This plate carries all drives of a bench sample changer. Datum: top face, disc axis (0,0), x rearward, y left. M4 posts below: (−66,−46), (−66,128), (278,−46), (260,128). Bearing housings, 38 spigots, M3 on radius 22 at 60°, 180°, 300°: (0,0), passing right through, and (236,80), 6.3 deep with a shaft, 27 across its circlip, running on below. Lift motor below (269,80): pilot 22, M3 on 31 square. Two such belt motors at (0,92.5) and (143.5,80) need 4 of travel either way along their belts to those housings. Rods, 8 mm, M4 from below: (254,54), (254,106). Column frame: M4 (280,51), (280,109); 3 mm dowels (280,58.5), (280,101.5). Stop pins, 10 mm: (225.6,110.3), (242.1,48.6), taking 424 N, 31 up. M3: x 72 and 152 with y −40 and 37; (204,130); sensors (−78.7,7.6), (−78.1,15.6), (−53.2,54.3), (−47.7,60), (240.5,127.8), (248.5,127.4). Stirrer motors, 25 across, pass at (125.1,24.5), (174.8,−27.8). Keep clear beyond (268,119), bar an 8 mm corner radius, for the lower ribbon socket, whose pins start at (286,125). 200 yearly.

Housings, rods and column must line up, so I mill all their seats from the top in one clamping. Bent sheet would not hold those positions. 6061-T6, 8 mm thick, is light and leaves depth for blind seats.

The 38 bore at (236,80) stops 1.5 above the underside. Rods sit 4 deep in 8.02 holes. One frame dowel has a round hole and the other a slot, so the pair locates without fighting over its pitch.

The stop pins set the worst load. Of a blind 7 mm seat, the 0.4 lead-in and the pin's 1 mm end chamfer leave 5.6 that bears. So 424 N at 31.25 mm gives 424 × 34.45 = 14.6 N m about its middle, and a peak pressure near 6 × 14,600/(10 × 5.6²) + 8 = 287 MPa. The alloy yields at about 275, so that seat is 12 MPa over, and a pin could work loose. Both 9.98 holes therefore go right through, with the pins pressed 2 mm past the underside: 7.6 mm then bears, at 6 × 15,000/(10 × 7.6²) + 6 = 162 MPa. With no floor to stop them, the 45 mm pins are pressed to a height: 35 above the top face, which is past the load at 31.25.

Belt motors get slots, 8 mm between end centres. Three windows save mass, and one of them passes the inner stirrer; the outer has a 28 mm hole. The rear left corner is notched.

The model, in build123d:

```python
"""Drive plate."""

import math
from build123d import *

CLEAR = {3: 3.4, 4: 4.5}
HEAD_BORE = {3: 6, 4: 8}
LEAD_IN = 0.4
PRESS = 0.02
DECK_POST = (204, 130)
OUTER_R = 177
INNER_R = 127.5
DOWEL_SEAT = 4.5
PLATE_Z, PLATE_T = 126, 8
PLATE_TOP_Z = PLATE_Z + PLATE_T
PLATE_X0, PLATE_X1, PLATE_Y0, PLATE_Y1, PLATE_R = -84, 290, -60, 140, 8
PLATE_WINDOWS = [(112, 6, 64, 68), (72, 92, 80, 64), (240, -10, 66, 64)]  # x, y, length, width
PLATE_NOTCH, STIRRER_WAY_D = (268, 119), 28  # room behind the lower ribbon socket, and for the outer stirrer
POSTS = [(-66, -46), (-66, 128), (278, -46), (260, 128)]
MOTOR_PITCH = 31
MOTOR_PILOT = 22
MOTOR_SLIDE = 8
BELT_PITCH = 2
BELT_TEETH = 140
SMALL_TEETH = 20
LARGE_TEETH = 72
BELT_TURNS = (-90, 0)  # disc, swing: the motor lies on the belt's -x side
PULLEY_SCREW_ANGLES = (45, 245)
HOUSING_D = 38
HOUSING_SCREW_R = 22
HOUSING_SCREW_ANGLES = (60, 180, 300)
HOUSING_GRIP = 4
INDEX_N = 72
HOME_SLOT_ANGLE, INDEX_FORK_SLOTS = sum(PULLEY_SCREW_ANGLES) / 2, 37  # the index sensor stands 37 steps of 5 degrees round from the outer stirrer
FORK_SCREW_OFF = 6
SENSOR_FOOT_HOLE = 14
SENSOR_FOOT_PITCH = 8
SHAFT_X = 236
SHAFT_Y = 80
ARM_ANGLE = 3
ELECTRODE_R = 124
SWING_RANGE = (-15, 105)
SCREW_X = 269
ROD_X = 254
ROD_Y = 26
ROD_D = 8
ROD_SEAT = 4
ROD_HOLE = ROD_D + 0.02
PILOT_HOLE = MOTOR_PILOT + 0.1
FRAME_SCREW_X = 280
FRAME_SCREW_Y = 29
FRAME_PIN_Y = 21.5
FRAME_PIN_HOLE = 3.02
FRAME_PIN_SLOT = (4, 3.03)
SWING_SEAT_Z = 127.5
SWING_LIP_D = 29
FLAG_W = 14
FLAG_ANGLE = 147
SECTOR_HOME = 84
STOP_D = 10
STOP_R = 32
STOP_BUFFER_D = 12
SWING_OVERRUN = 2
STOP_MARGIN = math.degrees(math.asin((FLAG_W + STOP_BUFFER_D) / 2 / STOP_R)) + SWING_OVERRUN
SWING_HOME = ARM_ANGLE + FLAG_ANGLE
FORK_WALL_R = (65, 62, 34)  # index, disc home, swing
SHELF_POSTS = [(x, y) for x in (72, 152) for y in (-40, 37)]
DOWN = (Align.CENTER, Align.CENTER, Align.MAX)


def polar(r, angle, about=(0, 0)):
    return about[0] + r * math.cos(math.radians(angle)), about[1] + r * math.sin(math.radians(angle))


def pitch_r(teeth):
    return teeth * BELT_PITCH / (2 * math.pi)


def belt_centres():
    free, step = BELT_PITCH * (BELT_TEETH - (SMALL_TEETH + LARGE_TEETH) / 2), pitch_r(LARGE_TEETH - SMALL_TEETH)
    return (free + math.sqrt(free**2 - 8 * step**2)) / 4


def swing_to(ring_r):
    """The swing that brings the electrode over that ring of cups."""
    span = math.hypot(SHAFT_X, SHAFT_Y)
    off = math.acos((span**2 + ELECTRODE_R**2 - ring_r**2) / (2 * span * ELECTRODE_R))
    return math.degrees(math.atan2(SHAFT_Y, SHAFT_X) + off) - ARM_ANGLE


SHAFT_AT = (SHAFT_X, SHAFT_Y)
INNER_SWING, OUTER_SWING = swing_to(INNER_R), swing_to(OUTER_R)
STATIONS = [polar(ELECTRODE_R, 180 + ARM_ANGLE + swing, SHAFT_AT) for swing in (INNER_SWING, OUTER_SWING)]
STATION_ANGLES = [math.degrees(math.atan2(y, x)) for x, y in STATIONS]
BELT_CENTRES = belt_centres()
BELT_MOTORS = [polar(BELT_CENTRES, 180 + turn, axis) for turn, axis in zip(BELT_TURNS, ((0, 0), SHAFT_AT))]
RODS = [(ROD_X, SHAFT_Y + s * ROD_Y) for s in (-1, 1)]
STOPS = [polar(STOP_R, SWING_HOME + end + s * STOP_MARGIN, SHAFT_AT) for s, end in zip((-1, 1), SWING_RANGE)]
FRAME_SCREWS, FRAME_PINS = [[(FRAME_SCREW_X, SHAFT_Y + s * y) for s in (-1, 1)] for y in (FRAME_SCREW_Y, FRAME_PIN_Y)]
FORK_ANGLES = (STATION_ANGLES[1] + INDEX_FORK_SLOTS * 360 / INDEX_N, STATION_ANGLES[1] + HOME_SLOT_ANGLE, ARM_ANGLE + SECTOR_HOME)
FORK_BRACKETS = [Pos(*axis, PLATE_TOP_Z) * Rot(Z=angle) * Pos(r, -FORK_SCREW_OFF) for axis, r, angle in zip(((0, 0), (0, 0), SHAFT_AT), FORK_WALL_R, FORK_ANGLES)]
FORK_FOOT_SCREWS = [p * Pos(SENSOR_FOOT_HOLE, s * SENSOR_FOOT_PITCH / 2) for p in FORK_BRACKETS for s in (-1, 1)]


def bore(d, depth):
    Cylinder(d / 2, depth, align=DOWN, mode=Mode.SUBTRACT)


def mouth(d, size=LEAD_IN):
    """The lead-in chamfer of a bore."""
    Cone(d / 2 - size, d / 2 + size, 2 * size, align=DOWN, mode=Mode.SUBTRACT)


with BuildPart() as plate:
    with BuildSketch() as outline:
        with Locations((PLATE_X0, PLATE_Y0)):
            Rectangle(PLATE_X1 - PLATE_X0, PLATE_Y1 - PLATE_Y0, align=Align.MIN)
        with Locations(PLATE_NOTCH):
            Rectangle(PLATE_X1, PLATE_Y1, align=Align.MIN, mode=Mode.SUBTRACT)
        fillet(outline.vertices(), PLATE_R)
        with Locations(STATIONS[1]):
            Circle(STIRRER_WAY_D / 2, mode=Mode.SUBTRACT)
        for x, y, length, width in PLATE_WINDOWS:
            with Locations((x, y)):
                RectangleRounded(length, width, PLATE_R, mode=Mode.SUBTRACT)
        with Locations(*[Location(at, turn) for at, turn in zip(BELT_MOTORS, BELT_TURNS)]):  # the motors slide to tension the belts
            SlotCenterToCenter(MOTOR_SLIDE, MOTOR_PILOT + 0.3, mode=Mode.SUBTRACT)
            with GridLocations(MOTOR_PITCH, MOTOR_PITCH, 2, 2):
                SlotCenterToCenter(MOTOR_SLIDE, CLEAR[3], mode=Mode.SUBTRACT)
    extrude(amount=-PLATE_T)
    bore(HOUSING_D, PLATE_T)
    mouth(HOUSING_D)
    with Locations(SHAFT_AT):
        bore(HOUSING_D, PLATE_TOP_Z - SWING_SEAT_Z)
        bore(SWING_LIP_D, PLATE_T)
        mouth(HOUSING_D)
    with Locations((SCREW_X, SHAFT_Y)):
        bore(PILOT_HOLE, PLATE_T)
        with GridLocations(MOTOR_PITCH, MOTOR_PITCH, 2, 2):
            CounterBoreHole(CLEAR[3] / 2, HEAD_BORE[3] / 2, HOUSING_GRIP)
    with Locations(*RODS):
        CounterBoreHole(CLEAR[4] / 2, ROD_HOLE / 2, ROD_SEAT)
        mouth(ROD_HOLE)
    with Locations(*POSTS, *FRAME_SCREWS):
        Hole(CLEAR[4] / 2)
    with Locations(*STOPS):
        bore(STOP_D - PRESS, PLATE_T)  # the pins are pressed 2 past the underside, so their end chamfers take none of the seat
        mouth(STOP_D - PRESS)
    with Locations(FRAME_PINS[0]):
        bore(FRAME_PIN_HOLE, DOWEL_SEAT)
    with BuildSketch():
        with Locations(FRAME_PINS[1]):
            SlotOverall(*FRAME_PIN_SLOT, rotation=90)
    extrude(amount=-DOWEL_SEAT, mode=Mode.SUBTRACT)
    with Locations(*[polar(HOUSING_SCREW_R, a, axis) for axis in ((0, 0), SHAFT_AT) for a in HOUSING_SCREW_ANGLES], *SHELF_POSTS, DECK_POST, *[(p.position.X, p.position.Y) for p in FORK_FOOT_SCREWS]):
        Hole(1.5)  # M3

result = plate.part
```
